- Joins a bought swivel castor to the base frame of a rolling walking trainer.
- Datum: underside of the frame tube, on the castor's swivel axis.
- Frame: steel box tube 30 wide, 60 high, 3 wall, outer corners rounded 4. Its lower wall has an 18.2 hole on the axis. It is painted after all joining is done.
- Castor: its seat must lie 10 below the datum. Its threaded stem is M12, 25 long, and points up.
- Load: 1,000 N upward at the wheel, 32 to one side of the axis, in any direction as the castor swivels.
- Indoor floors, wiped with disinfectant.
- 240 a year.

The boss has to set the castor's height, hold its whole stem and pass 1,000 x 0.032 = 32 N m into a thin tube.

I turn it from 25 mm bar in S235, which welds well to the tube. A collar of 24 diameter and 10 high sets the seat and leaves 3 mm of tube on each side for the weld. That 3 mm lies on the tube's rounded corner, as the flat is only 22 wide. The collar's edge stands 1 mm over the curve and has a 0.4 chamfer, so the weld fills a gap of about 0.5 mm there. With the M12 thread taken out, the collar sees about 25 MPa.

The collar alone would hold only 10 mm of thread. So an 18 mm shank carries on 20 mm into the tube, and the M12 runs through all 30 mm, more than the stem's 25. The shank also centres the boss in its 18.2 hole before it is welded. Because the thread goes right through, there is no blind end to tap.

CAD program (CadQuery, mm):

```python
"""Castor boss. z = 0 is the castor's seat, 10 below the underside of the frame tube; z points up."""

import cadquery as cq

LEAD_IN = 0.4  # chamfer on turned edges

BASE_Z = (145, 205)
CASTOR_HEIGHT = 135
BOSS_D, BOSS_SHANK, BOSS_IN = 24, 18, 20
BOSS_HOLE = 12  # M12 castor stem; threads are plain, at their major diameter


def make_castor_boss():
    return (
        cq.Workplane("XY")
        .circle(BOSS_D / 2)
        .extrude(BASE_Z[0] - CASTOR_HEIGHT)
        .edges("%CIRCLE")
        .chamfer(LEAD_IN)
        .faces(">Z")
        .workplane()
        .circle(BOSS_SHANK / 2)
        .extrude(BOSS_IN)
        .faces(">Z")
        .edges()
        .chamfer(LEAD_IN)
        .faces(">Z")
        .workplane()
        .hole(BOSS_HOLE)
    )


result = make_castor_boss()
```
